- Datum: middle of a vacuum's outlet filter, seen square on.
- The filter sits in the rear wall of a removable dust bin. Its flange is 94 x 36, in a seat of 94.4 x 36.4, almost flush with the wall.
- Behind it, 2.2 away, is the flat face of the fan's inlet duct, 103 wide, reaching 22 up and 23 down. Its grille fills 85.6 x 29. The bin's wall leans 0.55 degrees away from this face toward its foot; the 2.2 is at mid-height.
- The part seals bin and filter against the duct, so that no air gets round the filter or in from outside. Suction up to 6,000 Pa.
- The bin slides in from above, along the duct's face, and has a small bevel at its lower edge. It goes in and out several times a week.
- Yearly need: 300,000.

There are two leaks to stop: from outside into the duct, and through the seam between filter and bin. One flat ring that bridges the seam stops both.

Its outside is 100 x 42, so it covers the seat's edge by 2.8 and lands on the bin's wall. Its window of 88 x 30 leaves the grille free and still rests on the filter's flange. The band is 6 wide all round.

Foam 3 thick is squeezed to 2.2 at mid-height, about a quarter. As the bin's wall leans, it is 2.0 at the ring's top, a third, and 2.4 at its foot, a fifth. That is enough to seal, yet lets the bin slide past without dragging the ring off. It is glued to the duct, not to the bin, so it isn't handled when the bin is emptied. The corners are rounded, 5 outside and 2 inside, and the ring is die-cut from sheet.

The model, in FreeCAD:

```python
"""Filter gasket."""

import FreeCAD as App
import Part
from FreeCAD import Vector

FILTER_W = 92
FILTER_H = 34


def rect(x0, x1, y0, y1, r):
    z = Vector(0, 0, 1)
    return Part.Face(Part.Wire([
        Part.makeLine(Vector(x0 + r, y0, 0), Vector(x1 - r, y0, 0)),
        Part.makeCircle(r, Vector(x1 - r, y0 + r, 0), z, 270, 360),
        Part.makeLine(Vector(x1, y0 + r, 0), Vector(x1, y1 - r, 0)),
        Part.makeCircle(r, Vector(x1 - r, y1 - r, 0), z, 0, 90),
        Part.makeLine(Vector(x1 - r, y1, 0), Vector(x0 + r, y1, 0)),
        Part.makeCircle(r, Vector(x0 + r, y1 - r, 0), z, 90, 180),
        Part.makeLine(Vector(x0, y1 - r, 0), Vector(x0, y0 + r, 0)),
        Part.makeCircle(r, Vector(x0 + r, y0 + r, 0), z, 180, 270),
    ]))


def filter_gasket_plan():
    w, h = FILTER_W / 2, FILTER_H / 2
    outer = rect(-w - 4, w + 4, -h - 4, h + 4, 5)
    inner = rect(-w + 2, w - 2, -h + 2, h - 2, 2)
    return outer.cut(inner).Faces[0]


plan = filter_gasket_plan()
thickness = 3

result = plan.extrude(Vector(0, 0, thickness))
Part.show(result)
```
